The gearbox of a drive wheel is assembled through a round side opening. We need the cover for it, 600 a year; it must also let the oil out.

Datum: the joint face on the housing, z outward, centre on the opening, +x upward. The opening is 136 mm across and its bore is 13.5 mm deep. Eight M5 threads lie on a 149 mm circle, the first at +x. Inside, a turning bolt head comes to within 1.9 mm of the joint plane near the centre. The drain plug is M12 × 1.5, 12 mm long, on a flat ring of 16 mm.

The oil stands higher than the cover, is not pumped, and reaches 100 °C. The floor is close, so stay within 170 mm across. Fitters open the joint after years of service, with no room for a lever.

The cover carries no load but must stay flat and tight, so it is sand cast in grey iron. The inside stays as cast; the outside, the spigot and the joint face are turned.

A 7 mm spigot enters the opening with 0.14 mm of play and carries an O-ring in a groove 1.55 mm deep. The seal thus lies in the bore and does not depend on how evenly the screws pull. The flange is 161 mm across and 5 mm thick.

The middle is domed to 10 mm with a 6 mm wall. Its inside lies 4 mm beyond the joint plane, which leaves over 5 mm to the turning bolt head. The drain sits 47 mm below the centre in a boss that makes the thread 12 mm deep. A little oil stays below it.

Two M5 threads between the screw holes force the cover off with its own screws.

The model, in build123d:

```python
"""Side cover."""

import math
from build123d import *

CLEARANCE = {3: 3.4, 4: 4.5, 5: 5.5, 6: 6.6, 8: 9}
O_RING_DEEP = 1.55
O_RING_WIDE = 2.65
DRAIN_PLUG = (12, 1.5, 12, 17, 6)
OPENING_D = 136
SIDE_D, SIDE_T, SIDE_PCD, SIDE_SCREWS = 161, 5, 149, 8
SIDE_DOME_D, SIDE_DOME_H, SIDE_WALL, SIDE_SPIGOT_L, SIDE_GROOVE, SIDE_PLAY = 118, 10, 6, 7, 4.7, 0.14
DRAIN_R, DRAIN_BOSS_D = 47, 22
FORCING_THREADS = 2  # two of the cover's own screws go into these to force it off


def polar(r, degrees):
    return r * math.cos(math.radians(degrees)), r * math.sin(math.radians(degrees))


def bolt_circle(pcd, count, first=0, step=None):
    return [polar(pcd / 2, first + k * (step or 360 / count)) for k in range(count)]


def trace(points):
    """The lines (a, b) and arcs (a, middle, b) of a closed outline. A corner may end in "C", size (a chamfer) or "R", size (a radius)."""
    stops = []
    for before, point, after in zip(points[-1:] + points[:-1], points, points[1:] + points[:1]):
        here = complex(*point[:2])
        if len(point) == 2:
            stops.append([here])
            continue
        back, on = ((complex(*p[:2]) - here) / abs(complex(*p[:2]) - here) for p in (before, after))
        half = math.acos((back / on).real) / 2
        if point[2] == "C":
            stops.append([here + back * point[3], here + on * point[3]])
        else:
            reach, crown = point[3] / math.tan(half), point[3] / math.sin(half) - point[3]
            stops.append([here + back * reach, here + (back + on) / abs(back + on) * crown, here + on * reach])
    runs = [run for stop, after in zip(stops, stops[1:] + stops[:1]) for run in (stop, [stop[-1], after[0]]) if abs(run[0] - run[-1]) > 1e-6]
    return [[(p.real, p.imag) for p in run] for run in runs]


def sketch(points, plane=Plane.XY):
    edges = [Edge.make_line(*run) if len(run) == 2 else Edge.make_three_point_arc(*run) for run in trace(points)]
    return plane * Face(Wire(edges))


def half_section(points):
    """(radius, z) points, to be revolved about Z."""
    return sketch(points, Plane.XZ)


SIDE_PLACES, FORCING_PLACES = bolt_circle(SIDE_PCD, SIDE_SCREWS), bolt_circle(SIDE_PCD, FORCING_THREADS, 180 / SIDE_SCREWS)


def side_cover_outline():
    """From the face that lies on the housing."""
    spigot, inside, floor = (OPENING_D - SIDE_PLAY) / 2, OPENING_D / 2 - 7, SIDE_DOME_H - SIDE_WALL
    return [(0, SIDE_DOME_H), (SIDE_DOME_D / 2, SIDE_DOME_H, "R", 4), (SIDE_DOME_D / 2 + 8, SIDE_T, "R", 4), (SIDE_D / 2, SIDE_T, "C", 1), (SIDE_D / 2, 0), (spigot, 0),
            (spigot, O_RING_WIDE - SIDE_GROOVE), (spigot - O_RING_DEEP, O_RING_WIDE - SIDE_GROOVE), (spigot - O_RING_DEEP, -SIDE_GROOVE), (spigot, -SIDE_GROOVE),
            (spigot, -SIDE_SPIGOT_L, "C", 0.7), (inside, -SIDE_SPIGOT_L), (inside - 3, floor, "R", 4), (0, floor)]


def drain_boss():
    return Pos(-DRAIN_R, 0, -2) * Solid.make_cone(DRAIN_BOSS_D / 2, DRAIN_BOSS_D / 2 + 2, SIDE_DOME_H - 1)


with BuildPart() as cover:
    revolve(half_section(side_cover_outline()), Axis.Z)
    add(drain_boss())
    with Locations(*SIDE_PLACES):
        Hole(CLEARANCE[5] / 2)
    with Locations(*FORCING_PLACES):
        Hole(5 / 2)
    with Locations((-DRAIN_R, 0)):
        Hole(DRAIN_PLUG[0] / 2)

result = cover.part
```
